- Holds the first shoulder joint of a robot's arm in the torso's frame; one for each side of the robot.
- Datum: the joint's axis, which runs sideways, and the end face of its fixed housing, from which depths count toward the torso's middle.
- Housing: Ø116, 52 deep. Its underside has M6 threads at depths 8 and 25, 12 mm to either side of the middle, for M6 × 20 screws with heads 70 below the axis, and a Ø5 dowel at depth 5.5.
- Frame: two upright plates, 124 apart, before and behind the axis. Each has holes for M6 screws 48 above and below the axis, at depths 8 and 24.
- Neck plate: lies 62 above the axis, with M5 screws 44 before and behind it, at depth 16.
- Load: 350 N m about the axis at peak; about 330 N m of bending with 30 kg held out sideways.
- Room: up to 45 deep.
- 20 a year.

The joint hands over its torque and a bending moment of the same size, so the housing should be held all round, not on a flange. I mill a block from 6061-T6 plate, 124 × 132 × 32 mm, with a bore of Ø116.02 for the housing. It fills the gap between the two frame plates and becomes part of the frame.

Below the axis the block is 70 mm deep, which leaves 12 mm under the bore for the four M6 screws and the dowel. They draw the housing down onto the bore: 350 / 0.058 = 6 kN at its surface, shared between them. Above and at the sides only 4 mm remains at the thinnest points, since the screws sit in the corners, where there is plenty of metal. The frame's M6 and the neck plate's M5 threads are 12 mm deep there.

Front and rear faces carry the same threads, so one part fits both shoulders. The edges are drilled and tapped in a jig.

The part in CadQuery (millimetres):

```python
"""Shoulder block."""

import cadquery as cq

PITCH = {5: 0.8, 6: 1}
CLEAR = {6: 6.6}

# the large module
DRUM = 116  # outside of the housing
GEAR = 100  # outside of the circular spline and of the output bearing
FACE = 46  # the housing's front, and the middle of a drum
ROWS = (8, 25)  # saddle screws, from the drum's middle
SADDLE_SEAT = (GEAR + 1) // 2 + 20  # from the axis to the heads of the saddle's M6 x 20 screws
SADDLE_GAUGE = 24
DOWEL = 5
DOWEL_ROW = 5.5

SHOULDER_Z = 1373
PITCH_FACE_X = 170  # the pitch module's output face
HEAD_TOP = (150, 124)
FRAME_Y = HEAD_TOP[1] / 2
BLOCK_X, BLOCK_Z = (92, PITCH_FACE_X - FACE), (SHOULDER_Z - SADDLE_SEAT, SHOULDER_Z + 62)
BLOCK_SCREW_Z = (SHOULDER_Z - 48, SHOULDER_Z + 48)
BLOCK_SCREW_X = (BLOCK_X[0] + 8, BLOCK_X[1] - 8)
NECK_PLATE_SPOTS = (216 / 2, 88 / 2)


def facing(origin, normal):
    """An upright face of the block; its z points out of the material, its y up."""
    return cq.Workplane(cq.Plane(origin=origin, xDir=(-normal[1], normal[0], 0), normal=normal))


def tapped(part, face, spots, thread, depth):
    """Blind threads, with the tap drill's run-out under them."""
    return (
        part.copyWorkplane(face)
        .pushPoints(spots)
        .hole(thread, depth)
        .copyWorkplane(face)
        .pushPoints(spots)
        .hole(thread - PITCH[thread], depth + 2 * PITCH[thread])
    )


def make_shoulder_block():
    """x points down, z along the joint's axis to the torso's middle. The housing's end face, from which depths count, is at z = 46."""
    z0, z1 = FACE, FACE + BLOCK_X[1] - BLOCK_X[0]
    top, low = SHOULDER_Z - BLOCK_Z[1], SHOULDER_Z - BLOCK_Z[0]
    part = (
        cq.Workplane("XY", origin=((top + low) / 2, 0, z0))
        .rect(low - top, 2 * FRAME_Y)
        .extrude(z1 - z0)
        .edges("|Z")
        .fillet(2)
        .copyWorkplane(cq.Workplane("XY", origin=(0, 0, z1)))
        .hole(DRUM + 0.02, z1 - z0)
    )

    # saddle screws and dowel, down to the housing
    saddle = facing((low, 0, 0), (1, 0, 0))
    part = (
        part.copyWorkplane(saddle)
        .pushPoints([(y * SADDLE_GAUGE / 2, FACE + row) for row in ROWS for y in (1, -1)])
        .hole(CLEAR[6], 20)
        .copyWorkplane(saddle)
        .pushPoints([(0, FACE + DOWEL_ROW)])
        .hole(DOWEL + 0.02, SADDLE_SEAT - DRUM / 2 + 1)
    )

    block_screws = [(SHOULDER_Z - z, PITCH_FACE_X - x) for x in BLOCK_SCREW_X for z in BLOCK_SCREW_Z]
    for side in (1, -1):
        part = tapped(part, facing((0, side * FRAME_Y, 0), (0, side, 0)), block_screws, 6, 12)

    x, y = NECK_PLATE_SPOTS
    neck_screws = [(side * y, PITCH_FACE_X - x) for side in (1, -1)]
    return tapped(part, facing((top, 0, 0), (-1, 0, 0)), neck_screws, 5, 12)


result = make_shoulder_block()
```
